In a pool robot, a filter bag surrounds an upright pump. This ring stands between them, carries the bag's neck and lets water through to the pump's inlet above.

Zero is the top of the 2 mm steel plate on which it stands and to which it is welded.
- Hole in the plate: 118 mm.
- The cover's underside presses on the top edge at 130 mm with about 120 N.
- Two keys of the cover reach 8 mm down from there, opposite each other, centred on a 120 mm circle; each is 14 mm wide and must find its place by itself.
- The pump's head, 110 mm across, fills the middle from 78 to 94 mm, and the ring is lifted over it.
- The bag's mesh neck lies round the ring up to 101 mm; a band clamp needs plain metal from 4 to 13 mm.
- Flow 40 m³/h in chlorinated water.
- Yearly need: 500.

Round the pump's head only a 4 mm ring gap is left, about 1,400 mm². Most of the water must therefore enter above it. The top row of windows lies between 100 and 126 mm, clear of the head and, but for 1 mm, of the bag's neck. Its 16 windows of 19 x 26 mm give about 7,400 mm², or 1.5 m/s at full flow. Two more rows below take water through the neck.

The bars between windows are 4.4 mm wide. Sixteen of them in 1 mm sheet carry 120 N at under 2 MPa. The lowest 40 mm stay plain for the clamp.

Two notches in the top edge, 15.5 mm wide and 9 mm deep with flared mouths, take the keys. The windows under them are 10 mm shorter to make room.

Stainless sheet is laser cut flat with all openings, rolled to 120 mm outside and welded at one seam.

CAD program (build123d, mm):

```python
"""Pump screen. Rolled, with its seam at +x. The bag covers the lower windows; the top row takes the flow from outside the bag."""

import math
from build123d import *

DECK = 149                      # top of the deck
SHEET_T = 2
CEILING = 303
CROWN_RING_T = 3
CROWN_KEYS = (3, 11)
SQUEEZE = 2
BASE_T = 15
GASKET_T = 6
FILTER_Z = DECK + BASE_T + GASKET_T - SQUEEZE
THIN_T = 1
SCREEN_D, SCREEN_COLUMNS, SCREEN_WINDOW, SCREEN_ROWS_AT, SEAM = 120, 16, (19, 26, 3), (53, 83, 113), 0.2
SCREEN_H = CEILING - CROWN_RING_T - FILTER_Z - SHEET_T                  # the dome presses the holder down by it
SCREEN_NOTCH = (15.5, 9, 3)                             # for the dome's keys: wide, deep, lead-in
FILTER_HOLE = SCREEN_D - 2 * THIN_T


def outline(corners, plane=Plane.XY):
    """A closed sketch through (u, v) or (u, v, radius)."""
    with BuildSketch() as sketch:
        Polygon(*[c[:2] for c in corners], align=None)
        for u, v, radius in (c for c in corners if len(c) > 2 and c[2]):
            fillet(sketch.vertices().sort_by_distance((u, v, 0))[0], radius)
    return plane * sketch.sketch


def tube(outside, bore, length):
    with BuildPart() as piece:
        with BuildSketch():
            Circle(outside / 2)
            Circle(bore / 2, mode=Mode.SUBTRACT)
        extrude(amount=length)
    return piece.part


def column_angle(k):
    """Where a column of the screen's windows lies."""
    return (k + 0.5) * 360 / SCREEN_COLUMNS


def screen_openings(k):
    """The windows of one column in the flat, about its middle; under a key of the dome the top one makes room for a notch."""
    (width, height, radius), (wide, deep, lead) = SCREEN_WINDOW, SCREEN_NOTCH
    cut = (deep + 1) * (k in CROWN_KEYS)
    windows = [(z - height / 2, z + height / 2 - cut * (z == SCREEN_ROWS_AT[-1])) for z in SCREEN_ROWS_AT]
    edges = [[(width / 2, low, radius), (width / 2, high, radius)] for low, high in windows]
    edges += [[(wide / 2, SCREEN_H - deep, 0.5), (wide / 2, SCREEN_H - lead, 0), (wide / 2 + lead + 1, SCREEN_H + 1, 0)]] * (k in CROWN_KEYS)
    return [edge + [(-u, z, r) for u, z, r in edge[::-1]] for edge in edges]


def rolled(corners):                                # rolling turns the flanks toward the axis
    at = lambda x: outline([(x * math.tan(2 * u / (SCREEN_D - THIN_T)), z, r) for u, z, r in corners], Plane.YZ.offset(x)).wire()
    return Solid.make_loft([at(SCREEN_D / 2 - 4), at(SCREEN_D / 2 + 1)])

with BuildPart() as screen:
    add(tube(SCREEN_D, FILTER_HOLE, SCREEN_H))
    Box(SCREEN_D, SEAM, SCREEN_H, align=(Align.MIN, Align.CENTER, Align.MIN), mode=Mode.SUBTRACT)
    add([rolled(opening).rotate(Axis.Z, column_angle(k)) for k in range(SCREEN_COLUMNS) for opening in screen_openings(k)], mode=Mode.SUBTRACT)

result = screen.part
```
